Dust and splashes must be kept out of a robot joint where its cap closes the housing, to IP54. The housing's mouth has a 65 mm bore with a recess round it, 74.8 mm across and 1 mm deep. The cap lands metal on metal outside this recess, so the seal sets no clamping height. Four M2.5 screws on a 72 mm circle pass down through the recess into the housing. They are small and should not have to work hard to close the cap. The joint runs warm and is opened now and then for service. 1,500 seals a year are needed.

Small screws and a fixed gap call for a soft seal, so I use closed-cell foam, die cut from sheet. At 1.5 mm thick it is squeezed to the recess's 1 mm, a third of its height, with little force. Solid rubber would need far more pull from four M2.5 screws.

The ring is 65 mm inside and 74.4 mm outside, 0.2 mm clear of the recess wall so that it drops in. The screws stand so near the outer edge that a round hole would just break through it and leave ragged tips. I cut open notches 2.9 mm wide instead.

The seal then runs unbroken inside the screws, so they stand on its outer side and their holes need no sealing of their own. The band is 4.7 mm wide in general and 2 mm at each notch, which is its weakest place.

The model, in CadQuery:

```python
"""Small cap gasket."""

import cadquery as cq

CLEAR = {2.5: 2.9, 3: 3.4, 4: 4.5, 5: 5.5, 6: 6.6, 8: 9}

ring_bore = 77
cap_pcd = 72
cap_screw = (2.5, 20)
mouth_d = 65

GASKET_T = 1.5
CAP_LAND = 0.75

gasket_recess = ring_bore - 0.7 - 2 * CAP_LAND
slot_w = CLEAR[cap_screw[0]]


def cap_gasket():
    """Closed-cell foam that seals the cap."""
    return (
        cq.Workplane("XY")
        .circle(gasket_recess / 2 - 0.2)
        .circle(mouth_d / 2)
        .extrude(GASKET_T)
        .polarArray(cap_pcd / 2 + 3, 45, 360, 4)
        .slot2D(6 + slot_w, slot_w)
        .cutBlind(GASKET_T)
    )


result = cap_gasket()
```
